An AC magnet lets go for a moment twice in each cycle, unless part of each pole is made to lag. A closed conducting loop round that part does this. Datum: the pole face, depth measured into the pole.

- Part to surround: 5.2 x 8.4 mm. One long side is the pole's free flank; along the other runs a slot 1.6 mm wide and 1.8 mm deep.
- The slot's wall on the surrounded side is undercut by 0.4 mm, from 0.8 to 1.8 mm deep.
- An armature lands on the pole face and must not touch the loop.
- Beyond the free flank a moving strap passes, 1.8 mm from the flank.
- The loop must stay put under 100 Hz vibration, without glue.
- Two a magnet: 100,000 a year.

The lag depends on the current in the loop, so I want low resistance and no joint. A ring punched whole from 1.5 mm copper ETP has both: it is pierced, blanked and tumbled.

The webs are about 1.5 mm wide, which fits the 1.6 mm slot and gives about 2.2 mm² all round. On the free flank the same web leaves about 0.3 mm to the strap. The opening is 8.7 x 5.3 mm, an easy fit over the pole. Lying on the slot's floor, the ring stays 0.3 mm below the pole face, clear of the armature.

Copper is soft, and that fixes it. Once the ring is in place, a punch struck into the slot pushes a lip 4 mm long and 0.4 mm deep sideways into the undercut. The lip holds the ring against vibration, and the web is not cut through.

The model, in OpenSCAD:

```openscad
// Shading ring. z = 0 is the face that the punch strikes, 0.3 mm below the pole face; z runs into the pole.
// The web on the +y side lies in the slot.

$fn = 96;

STACK_ROOM = 8.7;
SHADE_T = 1.5;
SHADE_WEB = 1.5;
SHADE_SPAN = 5.2;
STAKE = 0.4;

staked = true;

corner_r = 0.6;
stake_w = 4;
stake_z = 0.5;             // where the staked lip begins, on the side of the pole face
punch_depth = 1;           // width of the punch's pocket across the web; the punch sinks in by STAKE
slot_h = SHADE_SPAN + 0.1;
eps = 0.01;

module rounded_rectangle(w, h, r) {
    offset(r = r)
        square([w - 2 * r, h - 2 * r], center = true);
}

module ring() {
    difference() {
        linear_extrude(SHADE_T)
            rounded_rectangle(STACK_ROOM + 2 * SHADE_WEB, SHADE_SPAN + 2 * SHADE_WEB, corner_r);
        translate([-STACK_ROOM / 2, -slot_h / 2, -eps])
            cube([STACK_ROOM, slot_h, SHADE_T + 2 * eps]);
        if (staked)
            translate([-stake_w / 2, slot_h / 2 - eps, -eps])
                cube([stake_w, punch_depth + eps, STAKE + eps]);
    }
    // a punch, struck straight into the slot with the yoke on the anvil, spreads it into the undercut
    if (staked)
        translate([-stake_w / 2, slot_h / 2 - STAKE, stake_z])
            cube([stake_w, STAKE + eps, SHADE_T - stake_z]);
}

ring();
```
